A slotted 2 mm wiper plate has to be held flat, 173 mm from a feeder bowl's axis, and two of these carry it, 15 mm apart side by side. They stand parallel on the outside of the stainless wall, whose radius is 155 mm, and stay there for good. An M4 × 8 screw with 1.7 mm of washers clamps the plate to each through an upright slot 4.5 mm wide, and is loosened whenever the height is reset. The plate weighs about 25 g and is shaken sideways at up to 420 m/s², so each takes some 5 N; the yearly need is 600.

The distance from wall to plate fixes the length at 173 − 155 = 18 mm. A round post can be faced, drilled, tapped and parted off in one chucking, and it needs no turning to any angle when it is welded on.

At 10 mm across, the seat bears well on both sides of the 4.5 mm slot and backs the whole 9 mm washer. It also leaves 3 mm of metal round the M4 thread. The screw reaches 8 − 2 − 1.7 = 4.3 mm in; the thread is 7 mm deep and the drilling 10 mm, so the screw never bottoms and 8 mm stays solid at the weld. A countersink at the mouth keeps the first thread from lifting a burr under the plate, and the seat's edge has a 0.3 mm chamfer.

Stainless 304 matches the wall. The flat end leaves up to 0.5 mm against its curve, which the weld fills.

The model, in CadQuery:

```python
"""Wiper post. Stands out from the wall; the wiper's seat is z = 0."""

import cadquery as cq

TAP_DRILL = {3: 2.5, 4: 3.3, 8: 6.8, 12: 10.2}
CLEAR = {3: 3.4, 4: 4.5, 8: 9, 12: 13}
PLATE_R = 150
SHEET_T = 2
SKIRT_T = 3
BOWL_IN = PLATE_R + SKIRT_T
BOWL_R = BOWL_IN + SHEET_T
WIPER_R = 173
WIPER_POST_D, WIPER_POST_L, WIPER_POST_EDGE, WIPER_POST_TAP, WIPER_POST_DRILL = 10, WIPER_R - BOWL_R, 0.3, 7, 10

post = (
    cq.Workplane("XY")
    .circle(WIPER_POST_D / 2)
    .extrude(-WIPER_POST_L)
    .faces(">Z")
    .edges()
    .chamfer(WIPER_POST_EDGE)
    .faces(">Z")
    .workplane()
    .hole(TAP_DRILL[4], WIPER_POST_DRILL)
    .faces(">Z")
    .workplane()
    .cskHole(4, CLEAR[4], 90, WIPER_POST_TAP)
)

result = post
```
